Link between a robot arm's elbow and wrist; it also houses the elbow's drive. Datum: the elbow axis, with depths from the joint's output face.

- Fork cheeks: 69.4 mm apart round the 68 mm long joint. A bearing ring fills the first 4 mm.
- Reducer: 60 mm diameter, to 26 mm depth, held by eight M3 screws on a 54 mm circle that reach 7.2 mm further.
- Rotor bearing: 23 x 4 mm, rear face at 32.2, a 0.7 mm spring washer before it.
- Stator: 50 mm, front at 37.1.
- End plate with the rotor's rear bearing: 52.07 mm, pressed into the 52 mm bore from 56 to 58.
- Cover spigot: 52 mm, from 58 to the end; four radial M2.5 screws at 62.5.
- Wrist flange: its face 137 mm out, centre 26 mm above the axis and 34 deep; 16 mm pilot, four M3 on 15 high x 19 wide.
- Hidden leads, a 6 mm bundle, from the joint's rear to the flange's centre.
- Load: 13 N m steady, 36 N m peak. Indoors, 100 a year.

Housing and link in one piece save a joint where the load is highest. At 100 a year it is milled from solid 6061: from both sides of the barrel, the second side aligned in the lip bored from the first, and from the wrist end. The four radial screw holes are then drilled and countersunk with the barrel indexed about its axis.

The barrel is only 62 mm across. That leaves a 1 mm lip round the reducer, but 6 mm round the stator. An inner web between them takes the eight M3 threads and the rotor bearing, with a thin lip for the spring washer. The bar joins the barrel mostly at the web and the thicker wall.

The bar is 28 mm wide and tapers to 23 mm high at the flange. With its 12 mm lead bore, even the joint's full 36 N m gives less than 20 MPa there, so it could be slim.

There is no room for the leads between stator and housing. An 8.1 mm way runs beside it, 32 mm from the axis, and the barrel bulges to cover it. The long bore from the wrist end meets it.

At the barrel's rear face the 8.1 mm way and its 7 mm wide notch would leave the leads in sight, and one that springs out could catch on the fork cheek, 0.7 mm away. So a plastic plug closes them. Its seat, 10 mm wide and 1.7 deep, leaves a ledge about 1 mm wide that keeps the plug off the leads; below the plug, 7 mm of the notch's 8.5 mm depth is left for the 6 mm bundle. The plug is asked of the designer of the elbow's cover: 1.5 mm thick, 9.8 wide and 10.8 long in the middle, round at its outer end and hollowed to a radius of 26.1 where it meets the cover. It is set in flush, on 0.2 mm of neutral-cure silicone, once the leads and the cover are in place. It must come out again whenever the joint is opened, as the cover brings the leads out through the notch; so no hard glue.

CAD program (build123d, mm):

```python
"""Forearm. x runs out to the wrist, y down, and z along the elbow axis from the joint's middle, so that the output face is at z = 34.
The joint's own heights, in joint_sizes and joint_seats, count from that face and are negative inward."""

import math
from types import SimpleNamespace
from build123d import *

WRIST = (245, -26)
WIRE_WAY = 7
FOREARM_END, FOREARM_W, FOREARM_HOLES, FOREARM_BORE = 137, 28, (15, 19), 12
FOREARM_WAY = 32
FOREARM_WAY_ANGLE = -45
LINER_HOLE = 8.1
NOTCH_DEPTH = 8.5
PLUG_SEAT = (10, 1.7)  # width and depth; the plug is 1.5 thick, on 0.2 of silicone
FOREARM_BLEND = 3
RING_T = 4
GEAR_Z = -11
REAR = 12
FRONT_BEARING = (17, 23, 4)
WAVE_H = 0.7
WEB_RELIEF = 0.5
WEB_LIP = (20, 1)
WEB_T = WEB_RELIEF + WEB_LIP[1] + WAVE_H + FRONT_BEARING[2]
GEAR_SCREW = (3, 30)
GEAR_SCREW_Z = -3.2


def joint_sizes(**sizes):
    j = SimpleNamespace(**sizes)
    j.face = GEAR_Z - j.gear_flange[1]  # the flexspline's boss lies here
    j.spline = j.face - j.gear.reach  # the circular spline's front
    j.web = j.spline - j.gear.width
    j.plate = REAR - j.length
    j.stack_top = (j.web - WEB_T + j.plate + j.stack) / 2
    j.stack_end = j.stack_top - j.stack
    j.rear = j.plate - 0.5  # the rear bearing's seat ends here
    j.board = j.plate - 4.7  # its connectors have 0.8 under the cover
    j.radial = j.plate - 6.5  # height of the radial screws
    j.tail = j.board - 2.1  # where the wire tube ends
    return j


CSD_17 = SimpleNamespace(od=60, width=5, pcd=54, screws=8, reach=7.5, cup=43, room=45, boss=(27.2, 1.7), boss_pcd=19.5, boss_holes=8, cam_bore=15, cam_width=5, cam_pcd=21)
LARGE = joint_sizes(name="Large", od=62, bore=52, length=68, journal=25, race=41, flange=37, link_pcd=31, link_m=3, skirt=46, gear=CSD_17, gear_flange=(28, 2.5), boss_screw=(4, 12),
                    stator=50, stack=14, winding=4, stator_bore=35, rotor=26, cover_angles=(90, 160, 200, 270))
METRIC = {2: (0.4, 2.4, 3.8), 2.5: (0.45, 2.9, 4.5), 3: (0.5, 3.4, 5.5), 4: (0.7, 4.5, 7), 5: (0.8, 5.5, 8.5), 6: (1, 6.6, 10), 8: (1.25, 9, 13)}
DOWN = (Align.CENTER, Align.CENTER, Align.MAX)
FLIP = Rot(180, 0, 0)


def facing(origin, normal, x=None):
    """A place whose z is the normal."""
    return Plane(origin, x_dir=x, z_dir=normal).location


def polar(r, angle):
    return r * math.cos(math.radians(angle)), r * math.sin(math.radians(angle))


def circle_of(pcd, count, z=0, start=0):
    return [Pos(*polar(pcd / 2, start + 360 * k / count), z) for k in range(count)]


def grid_of(dx, dy, z=0):
    return [Pos(x * dx / 2, y * dy / 2, z) for x in (-1, 1) for y in (-1, 1)]


def radial(r, angles, z):
    return [facing((*polar(r, a), z), (*polar(1, a), 0), (0, 0, 1)) for a in angles]


def within(frame, places):
    return [frame * p for p in places]


def rounded(*corners):
    """A polygon; a third number rounds that corner."""
    with BuildSketch() as shape:
        Polygon(*[c[:2] for c in corners], align=None)
        for c in corners:
            if len(c) > 2 and c[2]:
                fillet(shape.vertices().sort_by_distance((*c[:2], 0))[0], c[2])
    return shape.sketch


def tangent(r, point, side, centre=(0, 0)):
    """Where a line from the point touches a circle."""
    dx, dy = point[0] - centre[0], point[1] - centre[1]
    x, y = polar(r, math.degrees(math.atan2(dy, dx) + side * math.acos(r / math.hypot(dx, dy))))
    return centre[0] + x, centre[1] + y


def teardrop(r, *corners, centre=(0, 0)):
    """A circle drawn out to corners, which are listed anticlockwise."""
    with BuildSketch() as shape:
        add(rounded(centre, tangent(r, corners[0], -1, centre), *corners, tangent(r, corners[-1], 1, centre)))
        with Locations(centre):
            Circle(r)
    return shape.sketch


def turned(*profile):
    """A body of revolution about z, from (diameter, z) corners."""
    with BuildPart() as body:
        with BuildSketch(Plane.XZ):
            Polygon(*[(d / 2, z) for d, z in profile], align=None)
        revolve(axis=Axis.Z)
    return body.part


def drill(places, d, depth):
    with Locations(*places):
        Cylinder(d / 2, depth, align=DOWN, mode=Mode.SUBTRACT)


def clear(places, m, depth):
    drill(places, METRIC[m][1], depth)


def tap(places, m, depth):
    """A blind thread, with its tap drill two pitches deeper."""
    drill(places, m, depth)
    drill(places, m - METRIC[m][0], depth + 2 * METRIC[m][0])


def sink(places, m, depth):
    """A hole for an ISO 10642 head that lies flush at the place."""
    clear(places, m, depth)
    with Locations(*within_each(places, Pos(0, 0, 0.5))):
        Cone(m / 2, 1.12 * m + 0.5, 0.62 * m + 0.5, align=DOWN, mode=Mode.SUBTRACT)


def within_each(places, step):
    return [p * step for p in places]


def bevel(start, end, inward, size):
    """A chamfer along an edge at height z that fades out at both ends; inward is the sign of y into the metal."""
    a, b, side = Vector(start), Vector(end), math.copysign(1, start[2])
    cuts = []
    for share, deep in ((0, -0.2), (0.15, size), (0.85, size), (1, -0.2)):
        p = a + (b - a) * share
        cuts.append(Wire.make_polygon([p + (0, inward * (deep + 1), side), p + (0, -inward, side), p + (0, -inward, -side * (deep + 1))]))
    return Solid.make_loft(cuts, ruled=True)


J3_IN_FORE = Pos(0, 0, LARGE.length / 2) * Rot(0, 0, FOREARM_WAY_ANGLE)


def gear_screws(j, z):
    return circle_of(j.gear.pcd, j.gear.screws, z, 180 / j.gear.screws)


def cover_screws(j, r=None, angles=None):
    return radial((r or j.od / 2) - 0.2, angles or j.cover_angles, j.radial)


def joint_seats(j, back=0):
    """The room that a housing gives its joint: reducer in front, a web with the rotor's bearing, stator and electronics behind."""
    relief, web, end, seat = j.web - WEB_RELIEF, j.web - WEB_T, -j.length - back, FRONT_BEARING[1]
    floor = relief - WEB_LIP[1]
    return turned((0, -RING_T), (j.gear.od + 0.6, -RING_T), (j.gear.od, -RING_T - 0.3), (j.gear.od, j.web), (j.gear.room, j.web), (j.gear.room, relief), (WEB_LIP[0], relief),
                  (WEB_LIP[0], floor), (seat, floor), (seat, web + 0.3), (seat + 0.6, web), (j.stator - 2.6, web), (j.stator - 2.6, j.stack_top), (j.stator, j.stack_top),
                  (j.stator, j.plate), (j.bore, j.plate), (j.bore, end + 0.5), (j.bore + 1, end), (0, end))


def house(j, place, screws, back=0):
    m, length = GEAR_SCREW
    add(place * joint_seats(j, back), mode=Mode.SUBTRACT)
    tap(within(place, gear_screws(j, j.web)), m, j.web - GEAR_SCREW_Z + length + 0.8)
    sink(within(place, screws), 2.5, 8)


def lead_channel(place, r, depth):
    """Beside a joint's bore: a way along it, and a notch into its electronics' room."""
    back = place * Pos(0, 0, -LARGE.length) * FLIP
    drill([back * Pos(r, 0)], LINER_HOLE, depth)
    with Locations(back * Pos(r - 4, 0)):
        Box(8, WIRE_WAY, NOTCH_DEPTH, align=DOWN, mode=Mode.SUBTRACT)


half, r, y = LARGE.length / 2, LARGE.od / 2, WRIST[1]
knee, tip = (37, y - 15), 11.5
way = polar(FOREARM_WAY, FOREARM_WAY_ANGLE)
barrel = teardrop(r, (*polar(FOREARM_WAY + 11, FOREARM_WAY_ANGLE), 9))  # drawn out over the leads' way
bar = rounded(tangent(r, knee, -1), (*knee, 30), (FOREARM_END, y - tip), (FOREARM_END, y + tip), (42, y + 16.5, 18), tangent(r, (42, y + 16.5), 1), (0, 0))
with BuildPart() as forearm:
    for z, by in ((FOREARM_W / 2, FOREARM_BLEND), (FOREARM_W / 2 + FOREARM_BLEND + 1, -1)):  # the blend from bar to barrel
        with BuildSketch(Plane.XY.offset(z)):
            add(barrel)
            offset(amount=by)
    loft(ruled=True)
    extrude(bar, amount=half, both=True, mode=Mode.INTERSECT)
    mirror(about=Plane.XY)
    with BuildSketch(Plane.XY.offset(-half)):
        add(barrel)
    extrude(amount=LARGE.length - RING_T)
    extrude(bar, amount=FOREARM_W / 2, both=True)
    for z in (-FOREARM_W / 2, FOREARM_W / 2):
        add(bevel((43, y - 14.8, z), (FOREARM_END + 18, y - tip + 0.6, z), 1, 4), mode=Mode.SUBTRACT)
        add(bevel((55, y + 15.85, z), (FOREARM_END + 19, y + tip - 0.95, z), -1, 3), mode=Mode.SUBTRACT)
    house(LARGE, J3_IN_FORE, cover_screws(LARGE))
    lead_channel(J3_IN_FORE, FOREARM_WAY, half + 2)
    with BuildSketch(Plane(J3_IN_FORE * Pos(0, 0, -LARGE.length))):  # a seat for the plug that hides the leads
        with Locations((FOREARM_WAY / 2, 0)):
            SlotCenterToCenter(FOREARM_WAY, PLUG_SEAT[0])
    extrude(amount=PLUG_SEAT[1], mode=Mode.SUBTRACT)
    end = facing((FOREARM_END, y, 0), (1, 0, 0), (0, -1, 0))
    drill([end], FOREARM_BORE, FOREARM_END - way[0])
    drill([end], 16, 2)  # pilot for the wrist flange
    tap(within(end, grid_of(*FOREARM_HOLES)), 3, 9)

result = forearm.part
```
